Please close the left end of the sampler's drive housing. The panel holds the power switch and the link socket, and lets the board's ports through. It must stay in place, wired, when the main cover comes off.

Datum: the X axis's origin; y to the back, z up.
- Cover's edge at y -44, housing's rear at y 25, tray at z -97, cover's top sheet from z 53.8
- M3 threads behind the panel at (12, 15), (12, -65) and (-38, -55)
- Snap-in rocker switch, body 12.7 x 19 high, at (-34.5, 40)
- Link socket, M16 thread, at (-20, -72)
- D-sub 9 ports, upright, at (-19.1, -23) and (-19.1, 13); USB type B at (-18.6, 39)

Acid fumes, white finish, 200 a year.

Cover, tray and rear panels meet all four edges, so this can be a flat sheet without a fold: 68.7 x 150.6, with 0.3 to the cover's edge and 0.2 under its top. It screws to the structure behind it and not to the cover, so the wiring stays put.

I use 1.2 mm DC01, cut by laser. Every opening then comes from one program at no extra cost. The switch gets 13.1 x 19.4, two tenths of play a side as cut, and the link socket 16.4. The D-sub windows are 14 x 32 and the USB window 12.5 x 13.5.

The openings are crowded at the top. The narrowest strip left is 2.65 mm, between the switch and the front edge, still more than twice the sheet. Tumbling breaks the cut edges, so that the white powder covers them against the fumes. That powder takes about 0.07 from each side of an opening. It leaves the switch 0.13 a side and the socket's hole 16.26. Openings cut 0.2 smaller would keep only 0.03 a side, and the laser's scatter of 0.1 on a size can use that up.

The part in FreeCAD (millimetres):

```python
"""Port panel. The housing's left end, out of the carriage's way; it stays wired when the cover comes off. Origin: the X axis's"""

import FreeCAD as App
import Part
from FreeCAD import Vector

RIGHT = Vector(1, 0, 0)


def both(half, middle=0):
    return middle - half, middle + half


CLEAR = {2: 2.4, 2.5: 2.9, 3: 3.4, 4: 4.5, 5: 5.5}  # ISO 273, medium
STEEL = 1.2
SPACER = 6
BOARD = 1.6
LINK_HOLE = 16
FOOT_HIGH = 5
TRAY_THICK = 28
DECK = FOOT_HIGH + TRAY_THICK
HOUSING_WIDE, HOUSING_DEEP, HOUSING_HIGH, HOUSING_Y = 540, 81, 152, 290
HOUSING_STRIP = 12  # the cover's left end is this deep; the port panel closes the rest
X_Y, X_Z = 346, 130
X_FLOOR, X_REAR = DECK - X_Z, HOUSING_Y + HOUSING_DEEP - STEEL - X_Y
BACKBONE_Y = (-5, 1)
BACKBONE_RELIEF_Z = -42
END_PORT_YZ = ((12, 15), (12, -65), (-38, -55))
MAIN_BOARD_SIZE = (170, 90)
MAIN_BOARD_Z = BACKBONE_RELIEF_Z + MAIN_BOARD_SIZE[1] / 2
SERIAL_Z = (-26, 10)
USB_Z = 36
PORTS_Y = BACKBONE_Y[0] - SPACER - BOARD - 6
POWER_SWITCH_YZ = (-34.5, 40)
LINK_YZ = (-20, -72)


def window(x, y, z, radius=0):
    """A rectangle between two y and two z, as thick as the steel."""
    block = Part.makeBox(STEEL, y[1] - y[0], z[1] - z[0], Vector(x, y[0], z[0]))
    if radius:
        corners = [e for e in block.Edges if e.BoundBox.XLength > STEEL / 2]
        block = block.makeFillet(radius, corners)
    return block


face, (switch_y, switch_z) = -HOUSING_WIDE / 2, POWER_SWITCH_YZ
panel = window(face, (HOUSING_Y + HOUSING_STRIP + 0.3 - X_Y, X_REAR + STEEL), (X_FLOOR, X_FLOOR + HOUSING_HIGH - STEEL - 0.2), 1)
openings = [
    window(face, both(6.55, switch_y), both(9.7, switch_z)),  # 0.2 a side here and round the socket, of which the powder takes 0.07
    Part.makeCylinder(LINK_HOLE / 2 + 0.2, STEEL, Vector(face, *LINK_YZ), RIGHT),
]
for z in SERIAL_Z:  # D-sub 9
    openings.append(window(face, both(7, PORTS_Y - 0.5), both(16, MAIN_BOARD_Z + z), 1))
openings.append(window(face, both(6.25, PORTS_Y), both(6.75, MAIN_BOARD_Z + USB_Z), 1))  # USB type B
for p in END_PORT_YZ:
    openings.append(Part.makeCylinder(CLEAR[3] / 2, STEEL, Vector(face, *p), RIGHT))

result = panel.cut(openings)
Part.show(result)
```
